Each pull cord in our robotic hand leaves the forearm through a flexible sheath. Please design the piece that anchors the sheath's lower end and lets a technician take up slack by hand.

The datum is the upper face of a 3 mm aluminium deck, with holes tapped M3 × 0.5. A 1.5 mm thick M3 lock nut, 5.5 mm across flats, sits on that face. The cord is 0.8 mm thick and comes up through the hole. The sheath is 2 mm outside and arrives from above, in line with the hole. Neighbouring holes are as close as 8 mm.

The sheath pushes down with up to 233 N. We want at least 2 mm of take-up with the deck's thread fully engaged. The place is dry and indoors. A hand takes 18, so we need 900 a year.

A hollow screw does both jobs: the cord passes through it, the sheath seats in its head, and unscrewing it lifts the sheath's end and tightens the cord.

At 900 a year this is lathe work from bar, and C360 brass cuts cleanly at such small bores. The shank is M3 and 8 mm long, with 7 mm threaded: 3 for the deck, 1.5 for the nut and 2.5 for take-up.

The cord's bore is 1.5 mm, which leaves 0.35 mm round the cord. Between that bore and the thread's root, 2.7 mm² of brass remains, so 233 N gives 86 MPa.

The head is a hexagon, 4 mm across flats and 5 mm high. Its corners measure 4.6 mm, so at 8 mm spacing at least 3.4 mm stays free between heads. A 2.1 mm seat, drilled 3 mm deep from the top, holds the sheath upright. The shank's end has a 0.3 mm chamfer to start the thread.

The six flats run over the head's full height and take a small open spanner, one jaw of which goes between two heads. Fingers don't fit there, so a technician could neither turn a smooth, round head nor hold it while the lock nut is tightened. Between flat and seat, 0.95 mm of brass stays. Turned from 4 mm hexagon bar, the head needs no milling.

CAD program (FreeCAD, mm):

```python
"""Adjuster. A hollow M3 screw: the sheath seats in its head, and unscrewing it tightens the cord.

z = 0 is the head's underside, which stands 2.5 above the deck's upper face when screwed fully in, and higher as the cord is tightened.
"""

import math

import FreeCAD as App
import Part
from FreeCAD import Vector

SEAT_D, SEAT_DEPTH = 2.1, 3  # a sheath's end in metal
ADJUSTER_SHANK = 8
ADJUSTER_HEAD = 5
ADJUSTER_AF = 4  # across the head's flats, for a small open spanner
ADJUSTER_BORE = 1.5
ADJUSTER_CHAMFER = 0.3


def rod(start, end, d):
    way = end - start
    return Part.makeCylinder(d / 2, way.Length, start, way)


def taper(start, way, d, depth):
    """A drill's point."""
    return Part.makeCone(d / 2, 0, depth, start, way)


def drilled(start, end, d):
    """A blind hole that ends in the point of a 118 degree drill."""
    return rod(start, end, d).fuse(taper(end, end - start, d, 0.3 * d))


top = Vector(0, 0, ADJUSTER_HEAD)
tip = Vector(0, 0, -ADJUSTER_SHANK)

corner_radius = ADJUSTER_AF / 2 / math.cos(math.pi / 6)
corners = [
    Vector(corner_radius * math.cos(i * math.pi / 3), corner_radius * math.sin(i * math.pi / 3), 0)
    for i in range(6)
]
head = Part.Face(Part.makePolygon(corners + corners[:1])).extrude(top)

screw = head.fuse(rod(Vector(0, 0, 0), tip, 3)).removeSplitter()
tip_edges = [e for e in screw.Edges if abs(e.CenterOfMass.z + ADJUSTER_SHANK) < 1e-4]
screw = screw.makeChamfer(ADJUSTER_CHAMFER, tip_edges)
screw = screw.cut(rod(top, tip, ADJUSTER_BORE))
screw = screw.cut(drilled(top, Vector(0, 0, ADJUSTER_HEAD - SEAT_DEPTH), SEAT_D))

result = screw.removeSplitter()
Part.show(result)
```
